Between the base and the table of a cross slide sits this middle member, 2,000 a year, in chips and oil. From the centre of its lower way, it runs along y in a 60 degree female dovetail 80 mm wide and 11 mm deep, and at z = 38.5 it guides the table's matching male, 79.92 mm wide and 10 mm deep, along x, with a 5.5 mm gib in front and four M5 screws at x = ±17.5 and ±52.5, z = 33. The cross screw lies at z = 0, with a nut reaching 11 mm above it and a bearing collar of 25 mm, 19 mm long, pressed in from y = -121 and loaded outward by 700 N; the long screw lies at z = 35, its nut at x = -26 resting 13 mm lower on a 14 mm spigot, with an M6 x 16 screw from below, and the table's 37 mm round end lug enters the left end as far as x = -45. A nameplate needs two 2 mm rivets, 44 mm apart.

Two crossed dovetails and a bearing wall in one piece call for a cast iron sand casting, milled on its ways and painted elsewhere. The block is 126 mm square. An apron carries the cross screw's bearing forward to a 37 mm boss, which leaves 6 mm of iron round the 25 mm bore, and a raised hood covers the bearing wall and takes the nameplate.

The cross nut passes through an arched channel of 14 mm radius. The upper trough's floor is at z = 20, so 6 mm of iron separates the two. At the left end a pocket down to z = 13 clears the table's lug by 3.5 mm.

The long screw's nut sits on a pad at z = 22. At x = -26 its screw hole falls beside the cross channel instead of breaking into it, and opens downward for the key. Troughs are open and drafted so that they draw from the sand.

CAD program (FreeCAD, mm):

```python
"""Saddle."""

import FreeCAD as App
import Part
from FreeCAD import Vector
from math import cos, radians, sin, tan

DRAFT, CAST_R, EDGE, BREAK = 1.5, 3, 0.5, 0.3
PAD_SLOPE = 30
SLIDE_W, PEDESTAL_L, BASE_H = 126, 134, 55
SADDLE_H, APRON_Y, APRON_H, APRON_R, SIDE_R = 38.5, -114, 14.5, 2, 1.5
HOOD_W, HOOD_H, HOOD_SLOPE, HOOD_R = 66, 24.5, 20, 4
SADDLE_BOSS_D, SADDLE_BOSS_L, SADDLE_LUG_D = 37, 7, 44
TROUGH_W, TROUGH, LUG_ROOM, LUG_ROOM_L = 42, 20, 13, 19
PLATE_Y = -99
RIVET_PITCH = 44
RIVET_D = 2
RIVET_L = 5
TABLE_L = 305
TABLE_AXIS = -3.5
DOVE_ANGLE, DOVE_W, DOVE_H, DOVE_LAND = 60, 80, 10, 0.5
RELIEF_W, RELIEF_H, RELIEF_SLOPE = 59, 3.5, 25
WAY_PLAY, FLOOR_GAP = 0.04, 1
CHANNEL_R = 14  # arched round the screw, it leaves 6 of iron below the upper trough
GIB_T = 5.5
GIB_GAP = 0.3
GIB_SCREW_D = 5
GIB_PITCH = 35
GIB_Z = -5.5
SPOT_D = 10
SPOT_Y = 60.5
GIB_XS = [GIB_PITCH * (k - 1.5) for k in range(4)]
FLANK = 1 / tan(radians(DOVE_ANGLE))
GIB_RUN = GIB_T / sin(radians(DOVE_ANGLE))
NUT_SEAT = 13
NUT_PAD_D = 26
SPIGOT_D = 14
SPIGOT_L = 10
CAP_HOLE = 6.6
CAP_BORE = 11
CAP_SEAT = 17
COLLAR_SEAT = 25
WALL = 22
X_NUT = -26
Y_BOSS = APRON_Y - SADDLE_BOSS_L

ORIGIN, X_AXIS, Z_AXIS = Vector(0, 0, 0), Vector(1, 0, 0), Vector(0, 0, 1)


def prism(points, direction):
    """A polygon extruded along a vector."""
    return Part.Face(Part.makePolygon(points + points[:1])).extrude(direction)


def rod(d, length, x, y, z):
    """A cylinder from a point along +y."""
    return Part.makeCylinder(d / 2, length).rotated(ORIGIN, X_AXIS, -90).translated(Vector(x, y, z))


def drafted_block(near, far):
    """A block of the slide's width from near to far in y, drafted upward from z = 0."""
    side, lean = SLIDE_W / 2, SADDLE_H * tan(radians(DRAFT))
    across = prism(
        [
            Vector(-side, near, 0),
            Vector(side, near, 0),
            Vector(side - lean, near, SADDLE_H),
            Vector(lean - side, near, SADDLE_H),
        ],
        Vector(0, far - near, 0),
    )
    along = prism(
        [
            Vector(-side, near, 0),
            Vector(-side, far, 0),
            Vector(-side, far - lean, SADDLE_H),
            Vector(-side, near + lean, SADDLE_H),
        ],
        Vector(SLIDE_W, 0, 0),
    )
    return across.common(along)


def rounded_rect(length, width, r, z):
    """A wire round the z axis, with round corners."""
    x, y, c = length / 2, width / 2, r * (1 - cos(radians(45)))
    curves = [
        Part.LineSegment(Vector(x, r - y, z), Vector(x, y - r, z)),
        Part.Arc(Vector(x, y - r, z), Vector(x - c, y - c, z), Vector(x - r, y, z)),
        Part.LineSegment(Vector(x - r, y, z), Vector(r - x, y, z)),
        Part.Arc(Vector(r - x, y, z), Vector(c - x, y - c, z), Vector(-x, y - r, z)),
        Part.LineSegment(Vector(-x, y - r, z), Vector(-x, r - y, z)),
        Part.Arc(Vector(-x, r - y, z), Vector(c - x, c - y, z), Vector(r - x, -y, z)),
        Part.LineSegment(Vector(r - x, -y, z), Vector(x - r, -y, z)),
        Part.Arc(Vector(x - r, -y, z), Vector(x - c, c - y, z), Vector(x, r - y, z)),
    ]
    return Part.Wire([c.toShape() for c in curves])


def trough(width, bottom, top, length):
    """A cast groove along x, open upward, with drafted sides and round corners."""
    lean = (top - bottom) * tan(radians(2 * DRAFT))
    profile = [(-width / 2, bottom), (width / 2, bottom), (width / 2 + lean, top), (-width / 2 - lean, top)]
    groove = prism([Vector(-length / 2, y, z) for y, z in profile], Vector(length, 0, 0))
    corners = [e for e in groove.Edges if e.BoundBox.XLength > EDGE and e.CenterOfMass.z < bottom + EDGE]
    return groove.makeFillet(CAST_R, corners)


def rails(length):
    """The male dovetail along y, below its way at z = 0."""
    root = DOVE_W / 2 - WAY_PLAY
    tip = root + (DOVE_H - DOVE_LAND) * FLANK
    flank = [(tip, -DOVE_H), (tip, DOVE_LAND - DOVE_H), (root, 0)]
    relief = [(RELIEF_W / 2, RELIEF_H - DOVE_H), (RELIEF_W / 2 + RELIEF_H * tan(radians(RELIEF_SLOPE)), -DOVE_H)]
    half = relief + flank
    profile = half + [(-x, z) for x, z in half[::-1]]
    dovetail = prism([Vector(x, length / 2, z) for x, z in profile], Vector(0, -length, 0))
    corners = [
        e for e in dovetail.Edges if e.BoundBox.YLength > EDGE and abs(e.CenterOfMass.x) < RELIEF_W / 2 + EDGE
    ]
    return dovetail.makeFillet(CAST_R, corners)


def wall_space(face, axis, d):
    """The space beyond the drafted inside of the end wall behind a boss."""
    space = Part.makeBox(2 * TABLE_L, 2 * TABLE_L, 2 * TABLE_L, Vector(-TABLE_L, -TABLE_L, 0))
    return space.rotated(ORIGIN, X_AXIS, -90 - DRAFT).translated(Vector(0, face + WALL - 2, axis - d / 2))


def lug(start, face, axis, d):
    """The round end wall behind a boss, along y."""
    return rod(d, 2 * WALL, 0, start, axis).cut(wall_space(face, axis, d))


def channel(face, axis, d):
    """The screw's arched channel along y, open downward and at the far end."""
    side_x, side_z = CHANNEL_R * cos(radians(DRAFT)), axis + CHANNEL_R * sin(radians(DRAFT))
    foot_x, foot_z = side_x + d * tan(radians(DRAFT)), side_z - d
    right, left = Vector(side_x, face, side_z), Vector(-side_x, face, side_z)
    right_foot, left_foot = Vector(foot_x, face, foot_z), Vector(-foot_x, face, foot_z)
    profile = Part.Wire(
        [
            Part.LineSegment(right, right_foot).toShape(),
            Part.LineSegment(right_foot, left_foot).toShape(),
            Part.LineSegment(left_foot, left).toShape(),
            Part.Arc(left, Vector(0, face, axis + CHANNEL_R), right).toShape(),
        ]
    )
    arch = Part.Face(profile).extrude(Vector(0, TABLE_L + 2 * WALL, 0)).common(wall_space(face, axis, d))
    end = min(arch.Faces, key=lambda f: f.CenterOfMass.y)
    return arch.makeFillet(CAST_R - 1, sorted(end.Edges, key=lambda e: e.CenterOfMass.z)[1:])


def way_cut():
    """The female dovetail along x, below its way at z = 0, with room for the gib and the holes of its screws."""
    depth = DOVE_H + FLOOR_GAP
    near, far = -DOVE_W / 2 - GIB_RUN - GIB_GAP, DOVE_W / 2
    profile = [(near, 0), (near - depth * FLANK, -depth), (far + depth * FLANK, -depth), (far, 0)]
    cut = prism([Vector(-PEDESTAL_L, y, z) for y, z in profile], Vector(2 * PEDESTAL_L, 0, 0))
    spots = [rod(SPOT_D, CAST_R, x, -SPOT_Y - CAST_R, GIB_Z) for x in GIB_XS]
    holes = [rod(GIB_SCREW_D, SPOT_Y + near, x, -SPOT_Y, GIB_Z) for x in GIB_XS]
    return cut.multiFuse(spots + holes)


def nut_seat():
    """Seat of a feed nut's spigot below z = 0, and the counterbored hole of its screw."""
    profile = [
        (0, 0),
        (SPIGOT_D / 2 + BREAK, 0),
        (SPIGOT_D / 2, -BREAK),
        (SPIGOT_D / 2, -SPIGOT_L - 1),
        (CAP_HOLE / 2, -SPIGOT_L - 1),
        (CAP_HOLE / 2, -CAP_SEAT),
        (CAP_BORE / 2, -CAP_SEAT),
        (CAP_BORE / 2, -CAP_SEAT - BASE_H),
        (0, -CAP_SEAT - BASE_H),
        (0, 0),
    ]
    return Part.Face(Part.makePolygon([Vector(x, 0, z) for x, z in profile])).revolve(ORIGIN, Z_AXIS, 360)


def saddle_casting():
    """Block, apron, hood and boss as cast."""
    plan = drafted_block(APRON_Y, SLIDE_W / 2)
    plan = plan.fuse(plan.mirror(ORIGIN, Z_AXIS)).removeSplitter()
    hood_top = HOOD_W / 2 - (HOOD_H - APRON_H) * tan(radians(HOOD_SLOPE))
    profile = [
        (-SLIDE_W / 2, 0),
        (SLIDE_W / 2, 0),
        (SLIDE_W / 2, APRON_H),
        (HOOD_W / 2, APRON_H),
        (hood_top, HOOD_H),
        (-hood_top, HOOD_H),
        (-HOOD_W / 2, APRON_H),
        (-SLIDE_W / 2, APRON_H),
    ]
    apron = prism([Vector(x, 0, z) for x, z in profile], Vector(0, APRON_Y, 0))
    apron = apron.makeFillet(
        HOOD_R,
        [
            e
            for e in apron.Edges
            if e.BoundBox.YLength > EDGE and abs(e.CenterOfMass.x) < (HOOD_W + SLIDE_W) / 4
        ],
    )
    block = drafted_block(-SLIDE_W / 2, SLIDE_W / 2)
    saddle = (
        apron.fuse(rails(-2 * APRON_Y))
        .fuse(lug(APRON_Y, Y_BOSS, 0, SADDLE_LUG_D))
        .removeSplitter()
        .common(plan)
        .fuse(block)
        .removeSplitter()
    )

    # apron and hood: root at the block, then the front edge
    zone = App.BoundBox(
        2 - SLIDE_W / 2, -SLIDE_W / 2 - 1, APRON_H - EDGE,
        SLIDE_W / 2 - 2, -SLIDE_W / 2 + 1, HOOD_H + EDGE,
    )
    saddle = saddle.makeFillet(CAST_R, [e for e in saddle.Edges if zone.isInside(e.CenterOfMass)])
    zone = App.BoundBox(
        -SLIDE_W, APRON_Y, APRON_H - EDGE,
        SLIDE_W, APRON_Y + 1, HOOD_H + EDGE,
    )
    saddle = saddle.makeFillet(APRON_R, [e for e in saddle.Edges if zone.isInside(e.CenterOfMass)])
    saddle = saddle.makeFillet(
        SIDE_R,
        [
            e
            for e in saddle.Edges
            if abs(e.CenterOfMass.x) > SLIDE_W / 2 - 2 and 1 < e.CenterOfMass.z < SADDLE_H - 1
        ],
    )

    # boss
    saddle = saddle.fuse(rod(SADDLE_BOSS_D, SADDLE_BOSS_L + 2, 0, Y_BOSS, 0))
    reach = SADDLE_BOSS_D / 2 + 1
    zone = App.BoundBox(-reach, APRON_Y - 1, -reach, reach, APRON_Y + 1, reach)
    saddle = saddle.makeFillet(CAST_R, [e for e in saddle.Edges if zone.isInside(e.BoundBox)])

    saddle = saddle.cut(channel(Y_BOSS, 0, SADDLE_LUG_D))
    saddle = saddle.cut(trough(TROUGH_W, TROUGH, SADDLE_H, 2 * SLIDE_W))
    room_l, room_w = 2 * LUG_ROOM_L + 2, TROUGH_W - 2
    lean = (SADDLE_H - LUG_ROOM) * tan(radians(DRAFT))
    room = Part.makeLoft(
        [
            rounded_rect(room_l - 2 * lean, room_w - 2 * lean, 2 * CAST_R - lean, LUG_ROOM),
            rounded_rect(room_l, room_w, 2 * CAST_R, SADDLE_H),
        ],
        True,
        True,
    )
    floor = min(room.Faces, key=lambda f: f.CenterOfMass.z)
    room = room.makeFillet(CAST_R, floor.Edges)
    saddle = saddle.cut(room.translated(Vector(-SLIDE_W / 2, 0, 0)))

    # pad of the nut
    pad_h = SADDLE_H + TABLE_AXIS - NUT_SEAT - TROUGH
    pad = Part.makeCone(
        NUT_PAD_D / 2, NUT_PAD_D / 2 - pad_h * tan(radians(PAD_SLOPE)), pad_h, Vector(X_NUT, 0, TROUGH)
    )
    saddle = saddle.fuse(pad)
    reach = NUT_PAD_D / 2 + 1
    zone = App.BoundBox(X_NUT - reach, -reach, TROUGH - EDGE, X_NUT + reach, reach, TROUGH + EDGE)
    return saddle.makeFillet(CAST_R - 1, [e for e in saddle.Edges if zone.isInside(e.BoundBox)])


saddle = (
    saddle_casting()
    .cut(way_cut().translated(Vector(0, 0, SADDLE_H)))
    .cut(nut_seat().translated(Vector(X_NUT, 0, SADDLE_H + TABLE_AXIS - NUT_SEAT)))
)
sink_r = COLLAR_SEAT / 2 + BREAK
sink = Part.makeCone(sink_r, 0, sink_r).rotated(ORIGIN, X_AXIS, -90).translated(Vector(0, Y_BOSS, 0))
saddle = saddle.cut(rod(COLLAR_SEAT, WALL + 1, 0, Y_BOSS, 0).fuse(sink))
for x in (-RIVET_PITCH / 2, RIVET_PITCH / 2):
    saddle = saddle.cut(Part.makeCylinder(RIVET_D / 2, RIVET_L + 1, Vector(x, PLATE_Y, HOOD_H - RIVET_L - 1)))

result = saddle
Part.show(result)
```
